We need the front end of a servo motor, the piece that bolts it to the machine and holds its main bearing. Measure z back from the mounting face, in mm.

The machine plate takes a 50 h7 pilot, 3 high, and four M4 screws on a 70 circle at 45°. The bearing is 32 x 9, at z 0 to 9, tight on its outer ring. A keeper plate clamps it from behind with M2.5 x 6 screws on a 41 circle at 45°; the plate is 1.2 thick and reaches 24.3 from the axis. A snap ring, 22.6 across when spread, must pass from the front.

Behind z 9 comes a 60 square body with grooved corners and a 56 bore, sealed to IP67. M3 tie screws from behind reach z 3.3 at (16, 26.5) and quarter turns. A 2 mm dowel at (12.3, -27.6) clocks the body. The bearing brings 322 N across and up to 148 N forward; motor torque is 4.5 Nm. Yearly need: 40,000.

One piece has to join pilot, bearing seat and body spigot on a single axis. I die-cast it in A380 and turn those faces, so the casting carries 0.4 of stock on its ends.

The ears are 60 square and 6 thick. Behind them the neck takes the body's grooved outline, which leaves room for the M4 heads. The bearing seat is bored to N6 and stops on a shoulder 2 wide. The opening in front is 24, so the spread snap ring passes.

A ring-shaped pocket between seat and spigot thins the casting and leaves a wall of 2.2 to 2.6 round the bearing. Four ribs bridge it and carry the bearing load outward, and four bosses take the keeper's screws. The bosses end at z 8.85, so the keeper pinches the bearing before it reaches them.

The tie threads take 5.7 of screw, almost two diameters. They are drilled flat to z 0.7, so the mounting face stays closed. The spigot carries a groove for a 1 mm O-ring, with its floor 0.78 inside the body's bore.

The part in CadQuery (millimetres):

```python
"""Front flange."""

from math import cos, radians, sin, tan
import cadquery as cq

FRAME = 60
GROOVE_ROOT, GROOVE_R, GROOVE_EDGE_R, GROOVE_DRAFT = 20.3, 4.5, 1.2, 2
EAR_Z = 6
BODY_Z = 9
EAR_R = 4
MOUNT_PCD, MOUNT_D = 70, 4.5  # the usual 60 mm servo flange, for M4 screws
PILOT_D, PILOT_H, OPENING_D = 50, 3, 24  # pilot 50 h7 of the same flange; the opening passes the snap ring, 22.6 across when spread
LOBE_FAR, LOBE_NEAR = 26.5, 16  # tie screws stand beside the grooves in a pinwheel; the mirrored places take the cover's screws at the motor's rear end, and none here
STOCK, DRAFT, CORE_DRAFT = 0.4, 1.2, 3
FIT, LEAD = 0.03, 0.3  # play of a spigot; lead-in chamfer
FRONT_BORE = 56
SPIGOT_L = 4
SPIGOT_BORE = 51
GLAND_START = 0.8
GLAND_W = 1.4
GLAND_DEPTH = 0.78
DOWEL_AT = (12.3, -27.6)
DOWEL_D = 2
DOWEL_SEAT = 6.5
POINT, FLAT, MOUTH = 140, 180, 0.15  # drill points; chamfer of a tapped hole
TIE_TAP = (3, 0.5, 7.5, 8.3, FLAT)
KEEPER_TAP = (2.5, 0.45, 6, 6.8, POINT)
FRONT_BEARING = (15, 32, 9, 20.4)
SEAT_GRIP = 0.015
KEEPER_PCD = 41
KEEPER_Z = BODY_Z - 0.15  # the bosses lie low: the keeper pinches even the narrowest outer ring, then dishes onto them
QUARTERS = (0, 90, 180, 270)


def slope(angle):
    return tan(radians(angle))


def polar(r, angle):
    return r * cos(radians(angle)), r * sin(radians(angle))


def spun(x, y, angle):
    c, s = polar(1, angle)
    return x * c - y * s, x * s + y * c


MOUNT_HOLES = [polar(MOUNT_PCD / 2, 45 + a) for a in QUARTERS]
TIE_HOLES = [spun(LOBE_NEAR, LOBE_FAR, a) for a in QUARTERS]
COVER_HOLES = [spun(-LOBE_NEAR, LOBE_FAR, a) for a in QUARTERS]
KEEPER_HOLES = [polar(KEEPER_PCD / 2, 45 + a) for a in QUARTERS]


def turned(*profile, radii=None):
    """A solid of revolution about Z through (r, z) points; radii rounds the corners that it numbers."""
    section = cq.Sketch().polygon([*profile, profile[0]])
    for k, r in (radii or {}).items():
        corner = cq.selectors.NearestToPointSelector((*profile[k], 0))
        section = section.reset().vertices(corner).fillet(r).reset()
    return cq.Workplane("XZ").placeSketch(section).revolve(360, (0, 0, 0), (0, 1, 0))


def drafted(sketch, z0, z1, angle, edge_r=0.0):
    """The sketch drawn from z0 up to z1, narrowing by the draft angle; edge_r rounds its far end."""
    part = cq.Workplane("XY", origin=(0, 0, z0)).placeSketch(sketch).extrude(z1 - z0, taper=angle)
    if edge_r:
        part = part.faces(">Z").edges().fillet(edge_r)
    return part


def rounded(length, width, r):
    return cq.Sketch().rect(length, width).vertices().fillet(r).reset()


def outline(grow=0.0):
    """The frame's section: a square with a groove along each corner for the mounting screws."""
    half, root = FRAME / 2 + grow, GROOVE_ROOT + grow
    lip = root - (half - root) * slope(GROOVE_DRAFT)
    points = [spun(x, y, a) for a in QUARTERS for x, y in ((half, lip), (root, root), (lip, half))]
    return (
        cq.Sketch()
        .polygon([*points, points[0]])
        .vertices()
        .filter(lambda v: abs(abs(v.X) - abs(v.Y)) < 0.01)
        .fillet(GROOVE_R - grow)
        .reset()
        .vertices()
        .filter(lambda v: max(abs(v.X), abs(v.Y)) > half - 0.01)
        .fillet(GROOVE_EDGE_R + grow)
        .reset()
    )


def sector(r0, r1, half_angle, r):
    """A piece of a ring about +X, with round corners."""
    return (
        cq.Sketch()
        .segment(polar(r0, -half_angle), polar(r1, -half_angle))
        .arc(polar(r1, -half_angle), (r1, 0), polar(r1, half_angle))
        .segment(polar(r1, half_angle), polar(r0, half_angle))
        .arc(polar(r0, half_angle), (r0, 0), polar(r0, -half_angle))
        .assemble()
        .reset()
        .vertices()
        .fillet(r)
        .reset()
    )


def drilled(d, depth):
    """A blind hole down from z = 0, with the drill's point."""
    return turned((0, 1), (d / 2, 1), (d / 2, -depth), (0, -depth - d / 2 / slope(POINT / 2)))


def tapped(d, pitch, tap_depth, drill_depth, point):
    """A blind tapped hole down from z = 0."""
    core = (d - pitch) / 2
    return turned((0, 1), (d / 2 + MOUTH, 1), (d / 2 + MOUTH, 0), (d / 2, -MOUTH), (d / 2, -tap_depth), (core, -tap_depth), (core, -drill_depth),
                  (0, -drill_depth - core * slope(90 - point / 2)))


def spigot(d, z, way):
    """(r, z) from the root of a spigot for bore d to its end, past the O-ring's groove; way is 1 or -1."""
    r, floor, gland_end = (d - FIT) / 2, d / 2 - GLAND_DEPTH, GLAND_START + GLAND_W
    steps = [(r, 0), (r, GLAND_START), (floor, GLAND_START), (floor, gland_end), (r, gland_end), (r, SPIGOT_L - LEAD), (r - LEAD, SPIGOT_L)]
    return [(radius, z + way * along) for radius, along in steps]


BEYOND = 45  # a radius outside the flange's corners
SEAT_R = (FRONT_BEARING[1] - SEAT_GRIP) / 2
FLANGE_FRONT = [(OPENING_D / 2, -PILOT_H + LEAD), (OPENING_D / 2 + LEAD, -PILOT_H), (PILOT_D / 2 - 0.5, -PILOT_H), (PILOT_D / 2, 0.5 - PILOT_H), (PILOT_D / 2, 0)]
FLANGE_SPIGOT = spigot(FRONT_BORE, BODY_Z, 1)
FLANGE_BORE = [(SPIGOT_BORE / 2, BODY_Z + SPIGOT_L), (SPIGOT_BORE / 2, KEEPER_Z), (SEAT_R + 0.5, KEEPER_Z), (SEAT_R, KEEPER_Z - 0.5), (SEAT_R, 0),
               (SEAT_R - 2, 0), (SEAT_R - 2, -0.5), (OPENING_D / 2, -0.5)]


def flange_casting():
    front, web, rear, top = -PILOT_H - STOCK, 2, BODY_Z + STOCK, BODY_Z + SPIGOT_L + STOCK
    part = (
        drafted(rounded(FRAME + 0.2, FRAME + 0.2, EAR_R), -STOCK, EAR_Z, DRAFT)
        .union(drafted(outline(0.1), -STOCK, rear, DRAFT))
        .union(turned((0, front), (PILOT_D / 2 + 0.3, front), (PILOT_D / 2 + 0.5, -STOCK), (PILOT_D / 2 + 2, -STOCK), (0, 1), radii={2: 0.6}))
        .union(turned((SPIGOT_BORE / 2 - 0.5, rear), (FRONT_BORE / 2 + 0.5, rear), (FRONT_BORE / 2 + 0.3, top), (SPIGOT_BORE / 2 - 0.3, top)))
        .cut(turned((0, front), (OPENING_D / 2 - 0.3, front), (OPENING_D / 2 - 0.5, -STOCK), (0, -STOCK)))
        .cut(turned((0, -STOCK), (OPENING_D / 2 - 0.5, -STOCK), (OPENING_D / 2 - 0.45, 0.3), (SEAT_R - 0.8, 0.3), (SEAT_R - 0.3, rear), (0, rear), radii={3: 0.8}))
        .cut(turned((18.2, rear), (24.9, rear), (24.5, web), (18.6, web), radii={2: 0.8, 3: 0.8}))
    )
    boss = cq.Workplane(obj=cq.Solid.makeCone(3, 2.6, rear - web + 0.5))
    for x, y in KEEPER_HOLES:  # screw bosses
        part = part.union(boss.translate((x, y, web - 0.5)))
    rib = drafted(rounded(8.6, 2.6, 0.6), web - 0.5, rear, CORE_DRAFT).translate((21.5, 0, 0))
    for a in QUARTERS:  # ribs
        part = part.union(rib.rotate((0, 0, 0), (0, 0, 1), a))
    core = cq.Workplane(obj=cq.Solid.makeCone(1.5, 1.9, rear - web))
    for x, y in COVER_HOLES:  # the lobes without a screw are cored
        part = part.cut(core.translate((x, y, web)))
    pocket = drafted(sector(19.8, 23, 31, 0.9), front, -STOCK, CORE_DRAFT, 0.6)
    for a in QUARTERS:  # curved pockets in the pilot
        part = part.cut(pocket.rotate((0, 0, 0), (0, 0, 1), a))
    return part


part = flange_casting().intersect(turned(*FLANGE_FRONT, (BEYOND, 0), (BEYOND, BODY_Z), *FLANGE_SPIGOT, *FLANGE_BORE))
part = part.cut(cq.Workplane("XY").pushPoints(MOUNT_HOLES).circle(MOUNT_D / 2).extrude(EAR_Z))
for x, y in TIE_HOLES:
    part = part.cut(tapped(*TIE_TAP).translate((x, y, BODY_Z)))
for x, y in KEEPER_HOLES:
    part = part.cut(tapped(*KEEPER_TAP).translate((x, y, KEEPER_Z)))
part = part.cut(drilled(DOWEL_D, DOWEL_SEAT).translate((*DOWEL_AT, BODY_Z)))

result = part
```
